The tail of a mains hair curler needs a cover that slips over the ends of both housing halves, holds a trim ring against them and lets the cord's terminal turn. Heights are measured down from the ring's lower face, which is 26 mm across.

- Housing spigot: 21.2 mm diameter, ending at 4.8 mm.
- Its end wall, from 2.8 to 4.8 mm, has two slots on the x axis, 3.8 mm wide, from radius 6.85 to 8.65 mm.
- Four keyways in the spigot: 1.5 mm wide, at x = ±3 mm, open outward from y = ±9.0 mm.
- Cord terminal: 12 mm diameter, reaching down to 19 mm. Its pull goes into the housing.
- The user may twist the cover with 2 N·m.
- Live parts lie inside.
- Fitted by hand, without screws; 200,000 a year.

Twisting and pulling off are taken by separate features. Four keys, 1.3 mm wide, enter the keyways and carry the 2 N·m: at a radius of about 10 mm that is 50 N each. Two hooks only keep the cone from sliding off.

The hooks rise from the floor through the slots, and their 0.5 mm barbs catch on the end wall. Their backs run into the cone's wall near the floor, which leaves some 11.8 mm of free length; with 1.3 mm thickness at the root they strain by about 0.7 % as they snap in.

PC-ABS V0 is tough enough for the snap and resists flame near live parts. The cone is moulded along its axis and painted. Openings in the floor under the barbs let the mould form them without slides.

It is 19 mm long to cover the terminal, and tapers from 12.9 mm radius at the ring to 9.5 mm at the tail. A 12.6 mm hole leaves the terminal free to turn.

The model, in CadQuery:

```python
"""Tail cone. Heights here count up from its tail end; the ring's lower face is at z = 19."""

import math

import cadquery as cq

PLAY = 0.1
DRAFT = 1
CONE_H = 19
CONE_R = (9.5, 12.9)
SPIGOT_R = 10.6
SPIGOT_Z = 14.2
SPLINE_X, SPLINE_Y = 3, 9.1  # four ribs that key the cone to the shells, so a twist spares its hooks
HOOK_X, HOOK_Z, HOOK_T, HOOK_W, BARB = 6.9, 16.3, 1.2, 4.8, 0.5  # the cone's snap hooks
RIB = 1.4
TERMINAL_R = 6


def turned(*corners):
    """A solid of revolution about z through corners (radius, height)."""
    return cq.Workplane("XZ").polyline(corners).close().revolve(360, (0, 0, 0), (0, 1, 0))


def hook_wedge(*corners):
    """That outline (x, height), as wide as the hooks, which narrow toward their barbs."""
    outline = (
        cq.Workplane("XZ")
        .polyline(corners)
        .close()
        .extrude(HOOK_W, both=True)
        .mirror("YZ", union=True)
    )
    return cq.Workplane("XY").rect(2 * CONE_R[1], HOOK_W).extrude(CONE_H, taper=3).intersect(outline)


def under_barbs():
    return hook_wedge((HOOK_X - 2, 0), (HOOK_X + 0.2, 0), (HOOK_X, HOOK_Z), (HOOK_X - 1, HOOK_Z))


bore, hole, back = SPIGOT_R + PLAY / 2, TERMINAL_R + 0.3, HOOK_X + HOOK_T
cone = (
    turned(
        (hole, 0),
        (CONE_R[0], 0),
        (CONE_R[1], CONE_H),
        (bore + 0.3, CONE_H),
        (bore, CONE_H - 0.5),
        (bore, SPIGOT_Z + 1.5),
        (CONE_R[0] - 1.4, 1.6),
        (hole, 1.6),
    )
    .faces("<Z")
    .edges(cq.selectors.RadiusNthSelector(-1))
    .fillet(1)
)
cone = cone.union(
    hook_wedge(
        (HOOK_X - BARB, 1),
        (back + 0.3, 1),
        (back, HOOK_Z + 2.4),
        (HOOK_X + 0.2, HOOK_Z + 2.4),
        (HOOK_X - BARB, HOOK_Z + 0.6),
    )
).cut(under_barbs())

# keys
key_h = 12
spread = 2 * key_h * math.tan(math.radians(DRAFT / 2))  # the draft widens them toward the bottom
keys = (
    cq.Workplane("XY", origin=(0, 0, CONE_H - 0.3 - key_h))
    .rarray(2 * SPLINE_X, 2 * SPLINE_Y + 4, 2, 2)
    .rect(RIB - PLAY + spread, 4 + spread)
    .extrude(key_h, taper=DRAFT / 2)
    .intersect(turned((0, 0), (CONE_R[0] - 1, 0), (CONE_R[1] - 1, CONE_H), (0, CONE_H)))
)

result = cone.union(keys)
```
